Three planet gears turn between a flange and a plate. Three of these posts, one between each pair of gears, hold the two apart.

- Between flange and plate stand a planet 20 mm wide and a 1 mm washer on each side of it. They need 0.2 to 0.5 mm of end play.
- An M5 screw passes through each post from the plate into the flange and clamps it with about 5 kN.
- The posts stand 33 mm from the axis. The nearest gear teeth leave a free radius of 11 mm round each post's centre.
- Peak torque puts about 450 N across each post.
- The posts run in grease.
- 90,000 a year.

The length is what matters: 20 + 2 × 1 + 0.3 mm of play makes 22.3 mm, and all three posts must match so that the plate sits square. A plain sleeve turned from free-cutting bar and faced to length does this cheaply at 90,000 a year.

The bore is 5.5 mm, a clearance hole for M5. With an outside of 12 mm and 0.3 mm chamfers, each end face has about 78 mm², so the clamp presses it with some 64 MPa, far below yield. The radius of 6 mm leaves 5 mm to the nearest teeth. The 450 N across the post is carried by friction at the clamped faces, which needs a coefficient of 0.09, so they are clamped dry, before the grease goes in. No shoulder or thread is needed, and the post can go in either way round.

CAD program (FreeCAD, mm):

```python
"""Output post."""

import FreeCAD as App
import Part
from FreeCAD import Vector

CLEARANCE = {3: 3.4, 4: 4.5, 5: 5.5, 6: 6.6}
POST_D = 12
POST2_L = 22.3

bore = CLEARANCE[5]
outside = POST_D
width = POST2_L
outer = 0.3

start = Vector(-width, 0, 0)
axis = Vector(1, 0, 0)

post = Part.makeCylinder(outside / 2, width, start, axis)
rims = [e for e in post.Edges if isinstance(e.Curve, Part.Circle)]
post = post.makeChamfer(outer, rims)

result = post.cut(Part.makeCylinder(bore / 2, width, start, axis))
Part.show(result)
```
